Inside a robot's wrist joint, a thin shaft has to run through the middle of a reducer whose own hollow input shaft spins at 2,500 rpm. We need the fixed tube that carries the thin shaft's bearings.

The reducer's rear cover is the datum. It has a rim of 50 mm bore, two M3 threads on a 40 mm circle, and an O-ring in a groove from 32 to 34.8 mm in diameter, which must be covered because grease lies behind. The hollow shaft has a 24 mm bore. The bearings are 8 × 16 × 5 mm: the first starts 2.5 mm behind the cover, and the second ends 43 mm in front of it, with a 1 mm wave washer on its inner side. The shaft between them is 10 mm thick. A gear turns behind the cover: its hub, 10.4 mm across, starts at 2.8 mm, and its back, 52 mm across, at 3.5 mm. A belt pulls with 36 N, plus its tension, 48 mm in front. One per robot, 1,500 a year.

The tube can be held only at the reducer's cover, so it stands out from a flange like a spigot. The flange is 49.97 mm across, centred by the rim, and 2.5 mm thick. It presses on the O-ring, and its two screws are countersunk because the gear's back turns 1 mm behind it.

The tube is 23 mm outside, which leaves 0.5 mm to the spinning shaft, and 13 mm inside. At its root, where the first bearing's seat thins it, the belt's working pull gives 36 × 48 / 913 mm³ = 2 MPa, so aluminium is ample even with the belt's tension added.

Both bearing seats are 16.02 mm. The first is 5 mm deep, and its bearing is bonded in to fix the shaft lengthwise. The second is 6 mm deep, so that its bearing can slide against the wave washer. The quill is turned from bar.

The part in CadQuery (millimetres):

```python
"""Quill."""

import cadquery as cq

CLEAR = {2.5: 2.9, 3: 3.4, 4: 4.5, 5: 5.5}
COUNTERSINK = 6.72
BEARING_PLAY = 0.02
WAVE_WASHER = 1
BORE_EDGE = 0.3
FIT = 0.03
REDUCER_17_LONG = 26
BACK_PILOT = 50
SLEEVE_CIRCLE = 40
CROSS_BEARING = (8, 16, 5)
QUILL_D = 23
QUILL_BORE = 13
QUILL_FLANGE = 2.5
QUILL_END = 17


def make_quill():
    """It stands in the reducer's hollow shaft and carries the thin shaft's two sealed bearings: the first one is bonded, the second one slides on a wave washer."""
    end, outside, wide = REDUCER_17_LONG + QUILL_END, CROSS_BEARING[1] + BEARING_PLAY, CROSS_BEARING[2]
    bore_edge = cq.selectors.RadiusNthSelector(0)
    return (
        cq.Workplane("XY")
        .circle((BACK_PILOT - FIT) / 2)
        .extrude(-QUILL_FLANGE)
        .faces(">Z").workplane(origin=(0, 0, 0))
        .circle(QUILL_D / 2)
        .extrude(end)
        .faces(">Z").workplane(origin=(0, 0, 0))
        .hole(QUILL_BORE)
        .faces(">Z").workplane(origin=(0, 0, 0))
        .hole(outside, wide + WAVE_WASHER)
        .faces("<Z").workplane(origin=(0, 0, 0))
        .hole(outside, wide)
        .faces(">Z").edges(bore_edge).chamfer(BORE_EDGE)
        .faces("<Z").edges(bore_edge).chamfer(BORE_EDGE)
        .faces("<Z").workplane(origin=(0, 0, 0))
        .pushPoints([(0, SLEEVE_CIRCLE / 2), (0, -SLEEVE_CIRCLE / 2)])
        .cskHole(CLEAR[3], COUNTERSINK, 90, QUILL_FLANGE + 1)
    )


result = make_quill()
```
